A hand crank on a toy robot arm turns a horizontal shaft through two equal bevel gears at a right angle. Design one gear that serves in both places, 120,000 a year.

Measure from the point where the axes cross. Each gear sits on a 3 mm hexagon aluminium bar, measured across flats, whose end stops 6.2 mm from that point. Behind the teeth the gear is carried in a plain 7.25 mm bore; the nearest bearing face is 8.2 mm out, and the space along the axis ends at 17 mm. The ratio is 1:1.

A child turns the crank at about two turns a second. The torque reaches 100 N mm when the arm is forced against its stop. There is no lubrication after assembly, and the bar must stay put without a screw.

Acetal runs dry against itself at this low speed, and injection moulding gives teeth, journal and seat in one piece.

Sixteen teeth of module 1 on a 45 degree cone put the back of the teeth 8 mm from the crossing point, 0.2 mm clear of the bearing. The teeth start at 5.2 mm, so they are 4 mm long on the slope. At the mean radius of 6.6 mm, 100 N mm gives 15 N, or about 15 MPa at a tooth's root. Each tooth is thinned by 0.12 mm, so the pair has 0.24 mm of backlash.

A 7 mm hub behind the teeth is the journal, so no separate bush is needed. It ends at 16.5 mm. The hexagon seat runs 10.3 mm deep to a step that stops the bar at 6.2 mm. Three crush ribs grip the bar, and a 2 mm hole runs on through the front. The mould parts behind the teeth, where both sides draw straight.

CAD program (CadQuery, mm):

```python
"""Mitre gear. The apex of its pitch cone is the origin."""

from math import acos, atan2, cos, degrees, pi, radians, sin, sqrt, tan
import cadquery as cq

BOSS_DRAFT = 0.5
BITE, SEAT_CLEAR = 0.2, 0.05  # a press fit crushes ribs or splines by twice the moulding tolerance, and is clear between them
LEAD_IN = 0.3
MODULE, PRESSURE_ANGLE = 1, 20
MITRE_TEETH, MITRE_TOE, MITRE_FLOOR, MITRE_HUB = 16, 5.2, 6.2, 8.5
SHAFT_AF = 3
JOURNAL_D = 7


def polar(r, angle):
    return r * cos(radians(angle)), r * sin(radians(angle))


def hexagon(across0, across1, z0, z1):
    """A hexagonal plug from z0 to z1, with its size across flats at each end."""
    return (
        cq.Workplane("XY", origin=(0, 0, z0))
        .polygon(6, across0 * 2 / sqrt(3))
        .workplane(offset=z1 - z0)
        .polygon(6, across1 * 2 / sqrt(3))
        .loft(ruled=True)
    )


def turned(profile):
    """A profile of (radius, place along the axis), revolved about Z."""
    return cq.Workplane("XZ").polyline(profile).close().revolve(360, (0, 0, 0), (0, 1, 0))


def gear_outline(teeth, backlash, cone, z, module=MODULE):
    """Involute teeth, one on +x, for a bevel gear of that pitch cone: their section z from the apex."""
    r = module * teeth / 2 / cos(radians(cone))
    base, tip, root = r * cos(radians(PRESSURE_ANGLE)), r + module, r - 1.25 * module
    start = max(base, root)
    middle = (start + tip) / 2

    def unwound(radius):
        angle = acos(min(base / radius, 1))
        return tan(angle) - angle

    def half(radius):
        return degrees((pi * module / 2 - backlash) / (2 * r) + unwound(r) - unwound(radius)) / cos(radians(cone))

    def at(radius, side, tooth):
        seen = z * tan(radians(cone) + atan2(radius - r, r / tan(radians(cone))))
        return polar(seen, tooth * 360 / teeth + side * half(radius))

    section = cq.Workplane("XY", origin=(0, 0, z)).moveTo(*at(root, -1, 0))
    for k in range(teeth):
        if k:
            section = section.lineTo(*at(root, -1, k))
        section = (
            section.lineTo(*at(start, -1, k))
            .threePointArc(at(middle, -1, k), at(tip, -1, k))
            .lineTo(*at(tip, 1, k))
            .threePointArc(at(middle, 1, k), at(start, 1, k))
            .lineTo(*at(root, 1, k))
        )
    return section.close().val()


heel = MITRE_TEETH * MODULE / 2
end = heel + MITRE_HUB

teeth = cq.Solid.makeLoft([gear_outline(MITRE_TEETH, 0.12, 45, z) for z in (MITRE_TOE, heel)], True)
blank = turned([(0, MITRE_TOE - 1), (heel + 0.6, MITRE_TOE - 1), (heel + 0.7, heel + 1), (0, heel + 1)])

journal_r = JOURNAL_D / 2 - (MITRE_HUB + 0.5) * tan(radians(BOSS_DRAFT))
journal = turned([
    (0, heel - 0.5),
    (JOURNAL_D / 2, heel - 0.5),
    (journal_r, end - LEAD_IN),
    (journal_r - LEAD_IN, end),
    (0, end),
])

# The seat for a hexagon bar, which is pressed in until it stops at the floor: just clear of it, with a crush rib on every other side
clear = SHAFT_AF + 2 * SEAT_CLEAR
seat = hexagon(clear, clear + 2 * (end - MITRE_FLOOR) * tan(radians(BOSS_DRAFT)), MITRE_FLOOR, end)
rib_tip = SHAFT_AF / 2 - BITE / 2
crush_rib = (
    cq.Workplane("XY", origin=(0, 0, MITRE_FLOOR - 1))
    .polyline([(rib_tip, 0), (rib_tip + 0.6, -0.6), (rib_tip + 0.6, 0.6)])
    .close()
    .extrude(end - MITRE_FLOOR + 2)
)
for angle in (30, 150, 270):
    seat = seat.cut(crush_rib.rotate((0, 0, 0), (0, 0, 1), angle))

# its lead-in, and the small hole that runs on to the toe
mouth = SHAFT_AF - 2 * BITE * 0.6
seat = seat.union(hexagon(mouth, mouth + 2 * 0.5 * tan(radians(40)), end - 0.5, end))
small_hole = (
    cq.Workplane("XY", origin=(0, 0, MITRE_TOE))
    .circle((SHAFT_AF - 1) / 2)
    .extrude((end + MITRE_FLOOR) / 2 - MITRE_TOE)
)
seat = seat.union(small_hole)

result = cq.Workplane(obj=teeth).intersect(blank).union(journal).cut(seat)
```
